Design the support for the inner bearing of a gear shaft in a robot's wrist. It sits at the bottom of a 156 mm bore, whose outer part also centres a reducer. Zero is the floor of that bore; plus is outward.

The floor is a ring, open inside 110 mm, with four M6 threads on a 124 mm circle at 45°. The bearing is 35 x 55 x 10 and lies from 0 to 10. Outward of it the shaft has a collar 41 across. The reducer's body begins at 14. On the inner side a mitre gear's body, 64 across at its back, ends at -8, and its 48 mm hub continues to the bearing's shim, which begins at -1.5.

At peak the bearing carries 1.2 kN sideways and about 0.24 kN outward. Reducer and mitre gears share one filling of grease, which must get past. 200 a year.

The gear shaft has to be in line with the reducer, so the part is a disc that centres in the same 156 mm bore. It is turned from C45, with the bearing seat held to H6.

The disc is 12 mm thick, which leaves 2 mm to the reducer. The 10 mm bearing sits against a lip of 52 mm bore at the outer side, since the gear pushes it that way; the lip clears the shaft's collar. A retaining ring holds the bearing from the inner side. Its groove needs more depth than the disc has, so a boss 68 across stands 5 mm inward, through the open floor, and stops 3 mm short of the gear's back.

An ordinary circlip doesn't clear the gear, though. The groove is that of a DIN 472 ring for a 55 mm bore, whose lugs are up to 6.8 mm high and reach in to 44.4 mm across. The ring lies from -2 to 0, so the 48 mm hub would run into the lugs by 0.5 mm. The bearing is therefore held by a spiral retaining ring without lugs for the same groove, 2 mm thick and at most 4.5 mm wide; that leaves 49 mm across, and 0.5 mm all round the hub.

Four M6 heads are sunk in the outer face so that they don't touch the reducer. Eight 9 mm holes on a 92 mm circle let the grease through. They also take the screws that hold the disc while the other holes and the ring's groove are milled.

The part in FreeCAD (millimetres):

```python
"""Input disc. Here z runs outward from the apex of the mitre gears; the floor of the bore, the brief's zero, lies at z = 51."""

import math
import FreeCAD as App
import Part
from FreeCAD import Vector


def polar(radius, angle):
    return radius * math.cos(math.radians(angle)), radius * math.sin(math.radians(angle))


def ring(d, count, start=0):
    return tuple(polar(d / 2, start + 360 * k / count) for k in range(count))


PLAY = 0.04
CLEARANCE = {6: 6.6}
COUNTERBORE = {6: (11, 6.5)}
BEND_REDUCER_BODY_D = 156
BEARINGS = {6907: (35, 55, 10)}
INPUT_DISC_Z, INPUT_DISC_SPOTS = (46, 51, 63), ring(124, 4, 45)  # boss, seat and back of the disc that holds the inner bearing


def chamfered(points):
    """The points of a polygon whose corners (r, z, c) are chamfered."""
    result = []
    for before, (u, v, *c), after in zip(points[-1:] + points, points, points[1:] + points[:1]):
        for other in (before, after) if c else ():
            part = c[0] / math.dist((u, v), other[:2])
            result.append((u + (other[0] - u) * part, v + (other[1] - v) * part))
        result += [] if c else [(u, v)]
    return result


def turn(profile):
    """Revolves a half section (r, z, chamfer) about the z axis."""
    points = [Vector(r, 0, z) for r, z in chamfered(profile)]
    section = Part.Face(Part.makePolygon(points + points[:1]))
    return section.revolve(Vector(0, 0, 0), Vector(0, 0, 1), 360)


def drill(spots, d, depth):
    """Cylinders that go down from the back of the disc, and start 0.5 above it."""
    return [Part.makeCylinder(d / 2, depth + 0.5, Vector(x, y, INPUT_DISC_Z[2] - depth)) for x, y in spots]


def slip(d):
    """The radius of a shaft that slides into a bore of this size."""
    return (d - PLAY) / 2


INPUT_COLLAR = INPUT_DISC_Z[1] + BEARINGS[6907][2]
HOLE_DEPTH = INPUT_DISC_Z[2] - INPUT_DISC_Z[1] + 0.5
INPUT_DISC_SCREW_HOLES = drill(INPUT_DISC_SPOTS, CLEARANCE[6], HOLE_DEPTH)
INPUT_DISC_COUNTERBORES = drill(INPUT_DISC_SPOTS, *COUNTERBORE[6])
INPUT_DISC_WAYS = drill(ring(92, 8, 22.5), 9, HOLE_DEPTH)  # for the grease; they also take the fixture's screws
INPUT_DISC_GROOVE = Part.makeCylinder(58 / 2, 2.15, Vector(0, 0, INPUT_DISC_Z[1] - 2.15))  # for a spiral ring; the lugs of a DIN 472 ring would touch the gear's hub

disc = turn([
    (BEARINGS[6907][1] / 2, INPUT_DISC_Z[0], 0.5), (34, INPUT_DISC_Z[0], 0.5), (34, INPUT_DISC_Z[1]),
    (slip(BEND_REDUCER_BODY_D), INPUT_DISC_Z[1], 1), (slip(BEND_REDUCER_BODY_D), INPUT_DISC_Z[2], 0.5),
    (26, INPUT_DISC_Z[2], 0.5), (26, INPUT_COLLAR), (BEARINGS[6907][1] / 2, INPUT_COLLAR)])

for cutter in [*INPUT_DISC_SCREW_HOLES, *INPUT_DISC_COUNTERBORES, *INPUT_DISC_WAYS, INPUT_DISC_GROOVE]:
    disc = disc.cut(cutter)

result = disc
Part.show(result)
```
